Needed: the part that joins motor and gear in a robot's wrist joint. Datum: joint axis and the gear's rear face, z toward the motor.

- Gear: recess Ø64, 2.4 deep, with a Ø42 bore below it. Its twelve M3 screws stand on 37 mm radius, every 30° from 0°. Those at 150°, 180° and 210° end in this part; nine go on into the housing.
- Housing: a ledge at z = 4, Ø80 outside, Ø63 bore above.
- Shaft seal 17 × 23 × 3 at z = −12. Wave spring at −8. Bearing 17 × 26 × 5 at −6, sliding outer ring.
- Stator Ø50, bonded, core from 5.5 to 19.5, windings 4 mm beyond. Leads 6.6 wide at 135°.
- End shield at z = 26: Ø50 spigot 1.5 long, three M2.5 on 28 mm radius at 70°, 180° and 290°.
- 65 Nm passes from gear to housing. Motor heat must get out.
- 1,200 a year.

Everything here is round and must share one axis, so the part is turned from 6061 bar, which also conducts the stator's heat to the housing.

A nose of Ø34 reaches 12 mm into the gear and holds seal, spring and bearing, with a thin lip between seal and spring. That uses the hollow of the gear and keeps the joint short. A spigot 1.5 mm long, with 0.015 mm of play in the Ø64 recess, centres motor and gear.

The 4 mm flange is clamped between gear and ledge. Nine M3 at 3 kN give 9 × 3,000 × 0.15 × 0.037 = 150 Nm by friction, against 65. The other three screws find threads in the flange, so gear and motor stay one unit outside the housing.

Above it a Ø62 tube, 6 mm thick, has room for the M2.5 threads. The stator stops on a 1.2 mm shoulder, with 0.06 mm for adhesive. A 7 mm slot lets the leads out and keys the stator.

The part in CadQuery (millimetres):

```python
"""Small motor sleeve. Here z = 0 is the joint's output face, so the gear's rear face, the brief's datum, lies at z = 34."""

import cadquery as cq

PITCH = {2: 0.4, 2.5: 0.45, 3: 0.5, 4: 0.7, 5: 0.8, 6: 1, 8: 1.25}
CLEAR = {2: 2.4, 2.5: 2.9, 3: 3.4, 4: 4.5, 5: 5.5, 6: 6.6, 8: 9, 10: 11}
LEAD = 0.4  # lead-in chamfer
BOND = 0.06
CLOSE = 0.015

flange, spline = 7.5, 60
gear, gear_length, gear_screw, gear_circle = 80, 26.5, 3, 37
cam = (11, 20)
seat_play, sleeve, sleeve_flange, register = 0.06, 62, 4, 1.5
bearing, seal = (17, 26, 5), (17, 23, 3)
stator, stack_length, winding, lead_slot = 50, 14, 4, 7
pillar, pillar_circle = (2.5, 11, 8, 4), 28
SHIELD_PILOT = 1.5
RUN_GAP = 0.5

gear_top = flange + gear_length
gear_pilot = spline + 4
seat = gear_top + sleeve_flange
nose = cam[1] + 2  # seal, wave spring and front bearing lie inside the flexspline
spring_at = nose + seal[2] + 1
floor = gear_top + 1
stack = (floor + RUN_GAP + winding, floor + RUN_GAP + winding + stack_length)
sleeve_top = stack[1] + winding + 1 + SHIELD_PILOT

GEAR_SCREWS = 12
UNIT_SCREWS = 3
PILLAR_ANGLES = (70, 180, 290)
LEAD_ANGLE = 135


def broken(points):
    """A half section's corners (r, z); a third number is a chamfer on that corner."""
    out = []
    for before, corner, after in zip(points[-1:] + points[:-1], points, points[1:] + points[:1]):
        here = cq.Vector(*corner[:2])
        if len(corner) > 2:
            out += [here + (cq.Vector(*p[:2]) - here).normalized() * corner[2] for p in (before, after)]
        else:
            out.append(here)
    return [(p.x, p.y) for p in out]


def turned(points):
    return cq.Workplane("XZ").polyline(broken(points)).close().revolve(360, (0, 0), (0, 1))


def tapped(d, depth):
    """A blind thread down from z = 0; its core hole goes three pitches further."""
    core, bottom = d - PITCH[d], depth + 3 * PITCH[d]
    return turned([(0, 0), (0, -bottom - 0.18 * core), (core / 2, -bottom), (core / 2, -depth), (d / 2, -depth), (d / 2, 0)])


def sleeve_section():
    seal_r, boss_r, pilot_r = seal[1] / 2, bearing[1] / 2 + 4, (gear_pilot - CLOSE) / 2
    flange_r, seat_r, stator_r = (gear - seat_play) / 2, (bearing[1] + CLOSE) / 2, (stator + BOND) / 2
    under, lip = gear_top - register, seal_r - 0.8
    return [
        (seal_r, nose, LEAD), (boss_r, nose, LEAD), (boss_r, under),
        (pilot_r, under, 0.3), (pilot_r, gear_top),
        (flange_r, gear_top, LEAD), (flange_r, seat, LEAD), (sleeve / 2, seat),
        (sleeve / 2, sleeve_top, LEAD), (stator_r, sleeve_top, LEAD),
        (stator_r, stack[0]), (stator / 2 - 1.2, stack[0]),
        (stator / 2 - 1.2, floor), (seat_r, floor, LEAD), (seat_r, spring_at),
        (lip, spring_at), (lip, spring_at - 1), (seal_r, spring_at - 1),
    ]


step = 360 / GEAR_SCREWS
ledge_screws = GEAR_SCREWS - UNIT_SCREWS
flange_plane = cq.Workplane("XY", origin=(0, 0, seat))

part = (
    turned(sleeve_section())
    # The gear screws that go on into the housing.
    .copyWorkplane(flange_plane)
    .polarArray(gear_circle, -120, step * (ledge_screws - 1), ledge_screws)
    .circle(CLEAR[gear_screw] / 2)
    .cutThruAll()
    # Those under the cap, which end in the motor sleeve and make gear and motor one unit.
    .copyWorkplane(flange_plane)
    .polarArray(gear_circle, -120 + step * ledge_screws, step * (UNIT_SCREWS - 1), UNIT_SCREWS)
    .circle(gear_screw / 2)
    .cutThruAll()
)

thread = tapped(pillar[0], 7).translate((pillar_circle, 0, sleeve_top))
for angle in PILLAR_ANGLES:
    part = part.cut(thread.rotate((0, 0, 0), (0, 0, 1), angle))

# keys the stator by its lead-out
slot = (
    cq.Workplane("XY")
    .box(16, lead_slot, 20, centered=(True, True, False))
    .translate((pillar_circle, 0, stack[1]))
    .rotate((0, 0, 0), (0, 0, 1), LEAD_ANGLE)
)

result = part.cut(slot)
```
